On top of a helicopter's airframe, ahead of the mast, the autopilot and the radio receiver need a flat place to sit. Take the midpoint of the front pair of M3 screws as the datum. These are 16 mm to each side, in a cross bar, and a second pair is 100 mm behind. The bars lie flush with the tops of two side plates, 64 mm apart over their outsides. The autopilot, 50 × 80 mm and 70 g, is centred 53 mm behind the datum on two foam pads 20 mm wide, which lie on the centre line. The radio, 22 × 30 mm and 12 g, is centred 7 mm ahead. Hands touch the edges during service. Sixty a year.

It holds 82 g, so I want the lightest sheet that stays flat under the pads. Aluminium 1.5 mm thick, resting on the side plates and two bars, does that. Laser cutting makes the whole part with no bends. Tumbling then takes the sharpness off its edges, and it is anodised.

At 68 mm wide it covers both side plates with 2 mm over. It runs from 25 mm ahead of the datum to 107 behind, which takes the radio with 3 mm to spare in front. Two slots, 76 × 14 mm, remove metal under the autopilot's sides. The land left between them is 30 mm wide, so the 20 mm pads lie fully on it. The four 3.4 mm holes fall outside both units, so the deck comes off with everything still stuck to it.

The part in CadQuery (millimetres):

```python
"""Front deck.

The origin is on the mast's axis, 175 mm behind the midpoint of the front screws; the nose points to -y, and z = 0 is the underside."""

import cadquery as cq

SIDES = (1, -1)  # left, right
CLEAR = {2: 2.4, 2.5: 2.9, 3: 3.4, 4: 4.5, 5: 5.5, 6: 6.6}  # ISO 273 medium
DECK_T = 1.5
DECK_SCREW_X = 16
DECK_BAR_Y = {"front": (-175, -75), "rear": (55, 165)}
AUTOPILOT_Y = -122
FRONT_DECK = (68, -200, -68)


width, front, rear = FRONT_DECK
result = (
    cq.Workplane("XY", origin=(0, (front + rear) / 2, 0))
    .box(width, rear - front, DECK_T, centered=(True, True, False))
    .edges("|Z")
    .fillet(6)
    .faces(">Z")
    .workplane(origin=(0, 0, DECK_T))
    .pushPoints([(s * 22, AUTOPILOT_Y) for s in SIDES])
    .slot2D(76, 14, 90)
    .cutThruAll()
    .pushPoints([(s * DECK_SCREW_X, y) for s in SIDES for y in DECK_BAR_Y["front"]])
    .hole(CLEAR[3])
)
```
